The right wall of a nitrogen dry cabinet joins its back to its door frame, keeps gas in at 20 Pa, and holds two shelf uprights that bring 2.45 kN of goods. In mm, with depths from the cabinet's rear face, heights from the wall's lower edge and insets from its outer face, the back's 20-deep flange stands at inset 25, the door rails end at inset 30 with faces at depth 650, a door gasket seals from inset 13 to 25, uprights stand at depths 85 and 535, the floor lies at height 69, and the roof at 1704 above a rail. A gas box outside needs M4 points at depths 250 and 490, heights 1290 and 1425, an M12 tube union at depth/height 389/1329 and cable gland at 428/1329; an M32 vent goes at 330/155 and a probe's M4 point at 390/135, for 300 cabinets a year.

One folded sheet can be wall, rear corner and door frame at once, which leaves fewer seams to make gas-tight. I laser-cut it from 1 mm DC01 and fold it on the press brake to 650 mm deep and 1704 mm high.

At the rear it turns in 25 mm and ends in a 20 mm lip, which laps the back's flange for spot welds. The front return is 30 mm wide, so the 12 mm gasket runs wholly on its flat part, clear of both bends. Its lip, also 20 mm, gives the door rails a face to weld to.

The tube union and the gland get 12.5 mm holes, and the vent 32.5 mm. Studs pressed into five 4 mm holes hold the gas box and the probe. They fill their holes, so no gas passes them. The upper edge stays a plain cut, to be stiffened by a separate rail.

The part in build123d (millimetres):

```python
"""Right side. Its outer face lies on x = 0 and the cabinet's rear face on y = 0; z = 0 is the ground, 105 below the wall's lower edge."""

from build123d import *

T = 1
BEND_R = 0.8
WIDTH, DEPTH, HEIGHT, CLEARANCE = 1200, 650, 1831, 105
HALF = WIDTH / 2
TOP_H = 22
SHELL_TOP = HEIGHT - TOP_H
REAR_RETURN, FRONT_RETURN, LIP = 25, 30, 20
CLEAR_M12 = 12.5
STUD_M4 = 4
SHELF_Y = 330
BOX_AT = (-HALF, 535, 1340)
BOX_STUDS = [(y, z) for y in (-45, -285) for z in (55, 190)]
OUT_Z = 94
BULKHEAD_Y, GLAND_Y = -146, -107
BLEED_AT = (-HALF, SHELF_Y, 260)
BLEED_D = 32
PROBE_AT = (-HALF, 390, 240)


def section(*points, t=T, bend=BEND_R):
    """Folded sheet seen end-on. The points follow one face, and the metal lies to their left."""
    points = [Vector(p) for p in points]
    left = [Vector(0, 0, 1).cross(b - a).normalized() for a, b in zip(points, points[1:])]
    middle = [p + (a + b) / (1 + a.dot(b)) * t / 2 for p, a, b in zip(points, left[:1] + left, left + left[-1:])]
    with BuildSketch() as profile:
        with BuildLine():
            FilletPolyline(*middle, radius=(bend + 0.5) * t)
        trace(line_width=t)
    return profile.sketch


def side(hand):
    outline = [(-hand * x, y) for x, y in ((REAR_RETURN, LIP), (REAR_RETURN, 0), (0, 0), (0, DEPTH), (FRONT_RETURN, DEPTH), (FRONT_RETURN, DEPTH - LIP))]
    with BuildPart() as panel:
        with BuildSketch(Plane.XY.offset(CLEARANCE)):
            add(section(*outline[::hand]))
        extrude(amount=SHELL_TOP - CLEARANCE)
    return panel.part


with BuildPart() as panel:
    add(side(-1))
    with BuildSketch(Plane.YZ):
        with Locations(BOX_AT[1:]):
            with Locations((BULKHEAD_Y, OUT_Z), (GLAND_Y, OUT_Z)):
                Circle(CLEAR_M12 / 2)
            with Locations(*BOX_STUDS):
                Circle(STUD_M4 / 2)
        with Locations(BLEED_AT[1:]):
            Circle(BLEED_D / 2 + 0.25)
        with Locations(PROBE_AT[1:]):
            Circle(STUD_M4 / 2)
    extrude(amount=T, mode=Mode.SUBTRACT)

result = panel.part
```
